The carriage rides on four guide blocks and carries a vertical tool unit, past a fixed cover that lies between the two. Datum: the block tops' plane and centre; x along travel, y up, forward positive, mm.

- Blocks at (±33.5, ±28), M3 threads on 20 × 25.
- Cover: 80 high, from 10 to 13 forward, along the whole travel.
- Tool unit: 98 wide about x 33.5, its back at 15 forward. M5 screws from its side at x 19.5 and 47.5, y ±46.5; 5 mm dowels at x 33.5, y ±46.5.
- Belt jaw behind: M3 at (±7.5, 14.4).
- Ends at x ±55: M4 buffers at y −8, 4 forward; at the left, M3 for a flag at y 11 and 18.
- Beam walls end 1.5 behind the datum.

Loads: 110 N acting 120 forward, and 126 N of belt pull. One per machine, 300 a year.

The load must pass round the cover, above and below it. So the carriage is a 9 mm plate behind the cover with a rib along its top and bottom edges, milled in two holdings from 6061 plate, with the end threads drilled in a jig.

The plate stops 1 mm behind the cover. The ribs start 41 mm from the centre, 1 mm clear of its edges, and reach 15 mm forward, 2 mm past its front. They are 11.5 mm wide to take M5 threads and dowels, and only as long as the tool unit needs: they run from x −15.5 to 55. Left of that the plate is 91 mm high and has no ribs.

The tool unit is screwed on 15 mm forward of the datum, so the tilting moment there is 110 N × 105 mm = 11.6 N m. Over 93 mm between the screw rows that is 124 N for each pair of M5 screws, a light load. Block screws are sunk 4.5 mm into the plate so that their heads clear the cover.

CAD program (CadQuery, mm):

```python
"""X carriage. Runs behind the cover; a rib above it and one below carry the Z housing"""

import math
import cadquery as cq

PITCH = {3: 0.5, 4: 0.7}  # ISO 261 coarse
TAP_DRILL = {3: 2.5, 4: 3.3}
CLEARANCE = {3: 3.4}  # ISO 273 medium
COUNTERBORE = {3: 6.2}
DRILL_ANGLE = 140
LEAD_IN = 0.4
PRESS = 0.02
LANE = 28  # rail centres
BLOCK_H = 16
BLOCK_PITCH = (20, 25)
BLOCK_AT = 33.5
CARRIAGE_L, CARRIAGE_T, BLOCK_SUNK = 110, 9, 4.5
BELT_LAND = 1.2
PULLEY_R = 9.2
JAW_SIZE = (24, 8, 26.5)
JAW_SCREW_AT = 7.5
BUFFER_STUD = 6
BUFFER_AT = (8, 4)
FLAG_SCREWS = (10, 17)
BELT_BACK = PULLEY_R + BELT_LAND
BEAM_H = 105
X_PLATE_W, RIB_IN, RIB_TOP, RIB_SCREW, RIB_SCREW_BESIDE = 91, 41, 31, 46.5, 14
HOUSING_AT = BLOCK_AT  # the Z housing sits over the carriage's right-hand blocks
HOUSING_W = 98
HOME = -1


def pm(size):
    return (-size, size)


def evenly(count, pitch, middle=0):
    return [middle + (k - (count - 1) / 2) * pitch for k in range(count)]


def drill_end(r, full_depth, deep):
    """The drilled bottom of a blind hole's half section."""
    cone = math.tan(math.radians(90 - DRILL_ANGLE / 2))
    return [(r, -full_depth), (r, -deep), (0, -deep - r * cone)]


def tapped(m, depth):
    """Half the section of a blind tapped hole, from its mouth down."""
    return [(0, 0), (m / 2, 0), (m / 2, -depth), *drill_end(TAP_DRILL[m] / 2, depth, depth + 3 * PITCH[m])]


def reamed(d, depth):
    """Half the section of a blind reamed hole, from its mouth down."""
    r = d / 2
    return [(0, 0), (r + LEAD_IN, 0), (r, -LEAD_IN), (r, -depth),
            *drill_end((round(d, 1) - 0.2) / 2, depth, depth + 0.5)]


def drill(body, section, at, out):
    """Cuts like holes into the body; out points from the hole's mouth away from the material."""
    cutter = cq.Workplane("XZ").polyline(section).close().revolve(360, (0, 0), (0, 1)).val()
    for p in at:
        body = body.cut(cutter.moved(cq.Plane(origin=p, normal=out).location))
    return body


RIB_H, RIB_START = RIB_TOP - BLOCK_H, HOUSING_AT - HOUSING_W / 2
X_CARRIAGE_OUTLINE = [(u, side * v, r) for side in pm(1) for u, v, r in
                      ((CARRIAGE_L / 2, BEAM_H / 2, 2), (RIB_START, BEAM_H / 2, 0.5),
                       (RIB_START, X_PLATE_W / 2, 6.2), (-CARRIAGE_L / 2, X_PLATE_W / 2, 2))[::side]]

carriage = cq.Workplane("XY").polyline([(x, y) for x, y, r in X_CARRIAGE_OUTLINE]).close().extrude(RIB_H)
for x, y, r in X_CARRIAGE_OUTLINE:
    carriage = carriage.edges(cq.selectors.NearestToPointSelector((x, y, RIB_H / 2))).fillet(r)

carriage = carriage.cut(
    cq.Workplane("XY", origin=(0, 0, CARRIAGE_T)).rect(CARRIAGE_L, 2 * RIB_IN).extrude(RIB_H - CARRIAGE_T)
).cut(
    cq.Workplane("XY")
    .box(RIB_START + CARRIAGE_L / 2, BEAM_H, RIB_H - CARRIAGE_T, centered=False)
    .translate((-CARRIAGE_L / 2, -BEAM_H / 2, CARRIAGE_T))
)

blocks = [(u, v)
          for mid in pm(BLOCK_AT) for u in evenly(2, BLOCK_PITCH[0], mid)
          for lane in pm(LANE) for v in evenly(2, BLOCK_PITCH[1], lane)]
belt_jaw = [(u, BELT_BACK + JAW_SIZE[1] / 2) for u in pm(JAW_SCREW_AT)]
housing = [(u, v) for u in evenly(2, 2 * RIB_SCREW_BESIDE, HOUSING_AT) for v in pm(RIB_SCREW)]

carriage = (
    carriage.faces(">Z").workplane(origin=(0, 0, 0))
    .pushPoints(blocks + belt_jaw)
    .cboreHole(CLEARANCE[3], COUNTERBORE[3], RIB_H - CARRIAGE_T + BLOCK_SUNK)
    .pushPoints(housing)
    .hole(5)
)

# housing dowels
carriage = drill(carriage, reamed(5 - PRESS, 8), [(HOUSING_AT, v, RIB_H) for v in pm(RIB_SCREW)], (0, 0, 1))

# buffers
for end in pm(1):
    carriage = drill(carriage, tapped(4, BUFFER_STUD + 1.5),
                     [(end * CARRIAGE_L / 2, HOME * BUFFER_AT[0], BUFFER_AT[1])], (end, 0, 0))

# flag
carriage = drill(carriage, tapped(3, 4.8),
                 [(HOME * CARRIAGE_L / 2, -HOME * (LANE - a), CARRIAGE_T / 2) for a in FLAG_SCREWS], (HOME, 0, 0))

result = carriage
```
